- Job: ties a tubular upright to a rail and carries the pivot of one finger of a motorized claw.
- Datum: the upright's axis, at the height of the pivot axis. "Out" is toward the rail.
- Pivot: crosswise, 25.4 mm ahead of the datum. Two flanged spacers press in from the sides, each 10.04 mm in diameter and 8 mm deep; their flanges seat 25 mm apart. A 6.35 mm bolt passes through both.
- Rail: its face is 12.7 mm out. It has a 12.7 mm hole on the datum and 3.6 mm holes at ±6.92 mm both ways, for 6-32 screws.
- Upright: 25 mm tube, its end 10 mm inward, bored 21.5 mm for 13 mm. 3.6 mm cross holes lie 6 mm from the end.
- Load: about 480 N at the pivot, forward and away from the other finger.
- Room: 14 mm each side of the middle, 20 mm ahead of the pivot.
- Two a year.

One milled 6061 block joins all three neighbours, so the pivot's place on rail and upright depends on a single part. Its shoulder sits on the tube's end, 10 mm inward of the pivot, and its outer face meets the rail at 12.7 mm. The upright's length then sets the distance between the two pivots.

A 21.4 mm spigot, 12 mm long, enters the tube's 21.5 mm bore. A 6-32 thread right through it takes a screw from each side. The rail's four screws enter threads 9.5 mm deep.

The body is 25 mm wide, as the spacers' flanges ask, and that matches the tube. A 10 mm cross bore takes both spacers, with 0.4 mm chamfers to start the press. The nose ends 9 mm ahead of the pivot, which leaves 4 mm of metal in front of the bore. A 12.7 mm hole, 20 mm deep, continues the rail's hole and saves about 7 g.

The part in CadQuery (millimetres):

```python
"""Pivot block. Joins upright and rail, and carries a finger's pivot bolt"""

import math
import cadquery as cq

BIG = 12.7
HUB_R = 9.78  # 0.770 in hub pattern
HUB_SQ = HUB_R * math.sqrt(0.5)
NO6 = 3.5
NO6_DRILL = 2.7
TAP_DEPTH = 9.5
RUN_OUT = 1.7
LEAD_IN = 0.4
RAIL_GAP = 127
TUBE_D = 25
TEETH = 127
MODULE = 0.8
PIVOT_Z = TEETH * MODULE / 2
PIVOT_REACH = 25.4
BLOCK_OUT, BLOCK_IN, BLOCK_NOSE, BLOCK_HOLLOW = RAIL_GAP / 2 - PIVOT_Z, 10, 9, 20
SPIGOT_D = 21.4
SPIGOT_L = 12
SPACER_SEAT = 10


def square(half):
    return [(i * half, j * half) for i, j in ((1, 1), (-1, 1), (-1, -1), (1, -1))]


def tapped(body, places, depth=TAP_DEPTH, d=NO6, drill=NO6_DRILL, run_out=RUN_OUT):
    """Blind tapped holes, down from each place."""
    return body.pushPoints(places).hole(d, depth).pushPoints(places).hole(drill, depth + run_out)


block = (
    cq.Workplane("XY", origin=(0, 0, -BLOCK_IN))
    .moveTo(0, -TUBE_D / 2)
    .lineTo(PIVOT_REACH + BLOCK_NOSE, -TUBE_D / 2)
    .lineTo(PIVOT_REACH + BLOCK_NOSE, TUBE_D / 2)
    .lineTo(0, TUBE_D / 2)
    .threePointArc((-TUBE_D / 2, 0), (0, -TUBE_D / 2))
    .close()
    .extrude(BLOCK_IN + BLOCK_OUT)
    .edges("|Z and >X")
    .fillet(3)
)
spigot = (
    cq.Workplane("XY", origin=(0, 0, -BLOCK_IN))
    .circle(SPIGOT_D / 2)
    .extrude(-SPIGOT_L)
    .faces("<Z")
    .edges()
    .chamfer(LEAD_IN)
)
block = block.union(spigot)

block = tapped(block.faces(">Z").workplane(origin=(0, 0, 0)), square(HUB_SQ))
block = block.pushPoints([(0, 0)]).hole(BIG, BLOCK_HOLLOW)

block = (
    block.copyWorkplane(cq.Workplane("XZ", origin=(0, -TUBE_D / 2, 0)))
    .pushPoints([(PIVOT_REACH, 0)])
    .hole(SPACER_SEAT, TUBE_D)
    .edges("%CIRCLE")
    .filter(lambda e: abs(e.radius() - SPACER_SEAT / 2) < 1e-3)
    .chamfer(LEAD_IN)
)
block = (
    block.copyWorkplane(cq.Workplane("XZ", origin=(0, -TUBE_D / 2, 0)))
    .pushPoints([(0, -BLOCK_IN - SPIGOT_L / 2)])
    .hole(NO6, TUBE_D)
)

result = block
```
